Cast into the resin pole of a 12 kV circuit breaker, this part leads 1250 A, and 31.5 kA for 3 s, from a flexible copper link to a contact arm outside. The arm is 50 mm thick and butts on the terminal's outer face, held by an M16 bolt that enters 22 mm on the axis. From that face inward, the link's flat end, 48 mm wide, covers 30 to 51 mm; it lies against the terminal from below, 15 mm under the axis, and has two M8 bolts 40 mm in and 20 mm apart, which enter 13 mm. In a short circuit the arm is pushed sideways with about 1.3 kN, and the resin must keep its hold. 4,500 a year.

Two bolted joints at right angles and a firm grip in resin are what this part needs. I turn it from 50 mm ETP copper bar, so its face matches the arm. It is 52 mm long, just past the link's flat end.

Below the axis the inner 26 mm is milled away to a flat pad 40 mm wide, 15 mm under the axis. At the link's bolt holes about 1,380 mm² of copper is left, so 1250 A makes 0.9 A/mm².

The M16 thread is 26 mm deep and the two M8 threads 16 mm. Between the end of the M16 drilling and the M8 holes 4.5 mm of copper remains. A groove 6 mm wide and 2 mm deep round the bar keys it in the resin, and the inner rim is rounded to 3 mm to ease the electric field. The groove keeps the bar from pulling out, but not from turning: both are round, and the pad is open to the link. As the M16 bolt is tightened, with up to about 200 N m, only the resin's bond and shrinkage would hold a plain bar. So two slots run along its sides, level with the axis, from the groove to 35 mm from the outer face. They are 8 mm wide and 4 mm deep, with edges rounded to 1 mm. The resin in them takes the whole 200 N m with about 90 MPa on the slots' flat flanks; cast epoxy bears about 140 MPa in compression. Silver plating keeps both joints low in resistance.

The model, in build123d:

```python
"""Lower terminal. Its axis lies on y, with the outer face at y = -100 and the inner end at y = -48."""

from math import copysign
from build123d import *

SIDES = (1, -1)
PITCH = {3: 0.5, 4: 0.7, 5: 0.8, 6: 1, 8: 1.25, 10: 1.5, 12: 1.75, 16: 2}
CORE = {3: 2.5, 4: 3.3, 5: 4.2, 6: 5, 8: 6.8, 10: 8.5, 12: 10.2, 16: 14}
THROUGH = 800
ARM_Z = 286
TERMINAL_D, TERMINAL_Y, TERMINAL_TAP = 50, -100, 26
POCKET_Y = -74
PAD_Z = 271
LOWER_END_Y = -48
KEY_GROOVE = (-90, 6, 2)
KEY_SLOT, KEY_SLOT_Y, KEY_SLOT_R = (8, 4), (-91, -65), (2, 1)  # width, depth; ends, the first in the groove; radius of corners and of edges
CAP_BEND = 3
LINK_BOLTS = [(s * 10, -60) for s in SIDES]
LINK_TAP = 16


def front(y):
    """The plane across y; it is drawn on in (x, z) and faces -y."""
    return Plane.XZ.offset(-y)


def level(z):
    return Plane.XY.offset(z)


def outline(corners):
    """A face through corners (u, v) or (u, v, radius)."""
    with BuildSketch() as sketch:
        with BuildLine():
            Polyline(*[c[:2] for c in corners], close=True)
        make_face()
        for u, v, radius in (c for c in corners if len(c) == 3):
            fillet(sketch.vertices().sort_by_distance((u, v, 0))[0], radius)
    return sketch.face()


def rounds(plane, spots, diameter, length, mode=Mode.ADD):
    """Cylinders that stand on a plane; a negative length goes behind it."""
    with BuildSketch(plane) as sketch:
        with Locations(*spots):
            Circle(diameter / 2)
    extrude(sketch.sketch, amount=length, dir=plane.z_dir, mode=mode)


def holes(plane, spots, diameter, depth=None):
    """Holes from a plane along its normal, or right through."""
    rounds(plane if depth else plane.offset(-THROUGH), spots, diameter, depth or 2 * THROUGH, Mode.SUBTRACT)


def blind_tapped(plane, spots, size, depth):
    """Tapped holes along the plane's normal, drilled three pitches deeper than the thread."""
    holes(plane, spots, size, depth)
    holes(plane, spots, CORE[size], depth + copysign(3 * PITCH[size], depth))


def block(xs, ys, zs, mode=Mode.ADD):
    with Locations((sum(xs) / 2, sum(ys) / 2, sum(zs) / 2)):
        Box(*(abs(b - a) for a, b in (xs, ys, zs)), mode=mode)


def about(middle, width):
    return middle - width / 2, middle + width / 2


def terminal_bar(end_y, edge):
    """A terminal before it is milled and drilled: along y, with a groove that keys it in the resin."""
    r, (middle, wide, deep) = TERMINAL_D / 2, KEY_GROOVE
    rear, fore = about(middle, wide)
    with BuildPart() as part:
        revolve(outline([(0, TERMINAL_Y), (r, TERMINAL_Y), (r, rear), (r - deep, rear + 1), (r - deep, fore - 1), (r, fore),
                         (r, end_y, edge), (0, end_y)]), Axis.Y)
    return part.part


with BuildPart() as part:
    add(Rot(0, 90, 0) * terminal_bar(LOWER_END_Y, CAP_BEND))  # turned so that the surface's seam lies clear of the slots
    for s in SIDES:  # resin in these slots keeps the bar from turning as the arm's bolt is tightened
        with BuildSketch(Plane.YZ.offset(s * (TERMINAL_D / 2 - KEY_SLOT[1]))):
            with Locations((sum(KEY_SLOT_Y) / 2, 0)):
                RectangleRounded(KEY_SLOT_Y[1] - KEY_SLOT_Y[0], KEY_SLOT[0], KEY_SLOT_R[0])
        extrude(amount=s * TERMINAL_D, mode=Mode.SUBTRACT)
    fillet([e for e in part.edges() if abs(e.center().X) > TERMINAL_D / 2 - 1 and KEY_GROOVE[0] < e.center().Y < KEY_SLOT_Y[1] + 1],
           KEY_SLOT_R[1])
    block(about(0, TERMINAL_D), (POCKET_Y, 0), (-TERMINAL_D, PAD_Z - ARM_Z), Mode.SUBTRACT)
    blind_tapped(front(TERMINAL_Y), [(0, 0)], 16, -TERMINAL_TAP)
    blind_tapped(level(PAD_Z - ARM_Z), LINK_BOLTS, 8, LINK_TAP)

result = part.part
```
